An electrical cabinet at a machine's rear needs a hinged, lockable cover that keeps splashes out. 40 a year.

Datum: the collar's middle, in the plane of the door's outer face; x across, z up, y into the machine.

- Rear panel at y = 25. On it a collar, 632 × 580 outside, stands up to y = 7.4.
- The door carries a glued sponge gasket, 16 × 8, centred on the collar's edge.
- Pivots: upright 6 mm pins at x = 334, y = 11, held in blocks whose near faces lie at z = ±313.6, with 1.6 washers between.
- Lock: snap-in body for a 28 × 66 opening at (-285, -6).
- Inside: a 15 mm magnet at (-334, 30) and a welded earth stud at (270, -226).
- Opens by hand to about 129°.

The gasket needs a flat, stiff face, and the pivots need metal to run in. A shallow pan gives both. It is 1.9 mm DC01, laser cut, with four flanges folded 18 mm deep, then powder coated. The steel also takes the earth stud's weld.

The face is 689 × 624 mm. Beyond the gasket's outer edge it leaves 20 mm to the flange on the lock side, enough for the magnet, and 19 mm on the hinge side, enough for the pivot pins. The flanges stop 7 mm short of the rear panel.

The top and bottom flanges each have a 6.2 mm hole for a pivot pin, so no hinge leaves are needed. With the face at y = 0 and the collar's edge at 7.4 mm, the 8 mm gasket is squeezed by 2.5 mm behind the 1.9 mm sheet.

The hinge side needs room to swing, so it ends at x = 344, while the lock side ends at -345. With 345 on both sides, the hinge side's rounded bend would come within 0.1 mm of the rear panel near 129°, less than the paint on both takes up, and would rub. The 1 mm trim leaves 0.9 mm there.

CAD program (CadQuery, mm):

```python
"""Cabinet door."""

import cadquery as cq

SHEET = 1.9  # all cladding; the inner bend radius is one thickness
DOOR_W = 690
HINGE_TRIM = 1  # off the width on the hinge side, whose bend swings past the rear panel
DOOR_H = 624
PIVOT = (334, 11)
LATCH_Z = -6
LATCH_W = 33
LATCH_H = 72
CABINET_DOOR_DEPTH = 18
CABINET_LOCK_X = -285


def folded(width, depth, length, thickness=SHEET, radius=SHEET):
    """Bent sheet: a channel along z, open towards +y."""
    outer = (
        cq.Workplane("XY")
        .box(width, depth, length, centered=(True, False, True))
        .edges("|Z and <Y")
        .fillet(radius + thickness)
    )
    inner = (
        cq.Workplane("XY")
        .box(width - 2 * thickness, depth, length + 2, centered=(True, False, True))
        .edges("|Z and <Y")
        .fillet(radius)
        .translate((0, thickness, 0))
    )
    return outer.cut(inner)


def door_pan(depth, latch_x):
    bend = 2 * SHEET
    width = DOOR_W - HINGE_TRIM
    sides = folded(width, depth, DOOR_H - 2 * bend)
    ends = folded(DOOR_H, depth, width - 2 * bend).rotate((0, 0, 0), (0, 1, 0), 90)
    pan = sides.union(ends).translate((-HINGE_TRIM / 2, 0, 0))  # the lock side stays put
    pivot = cq.Workplane("XY").center(*PIVOT).circle(6.2 / 2).extrude(DOOR_H, both=True)
    latch = (
        cq.Workplane("XZ")
        .center(latch_x, LATCH_Z)
        .rect(LATCH_W - 5, LATCH_H - 6)
        .extrude(SHEET, both=True)
    )
    return pan.cut(pivot).cut(latch)


door = door_pan(CABINET_DOOR_DEPTH, CABINET_LOCK_X)

result = door
```
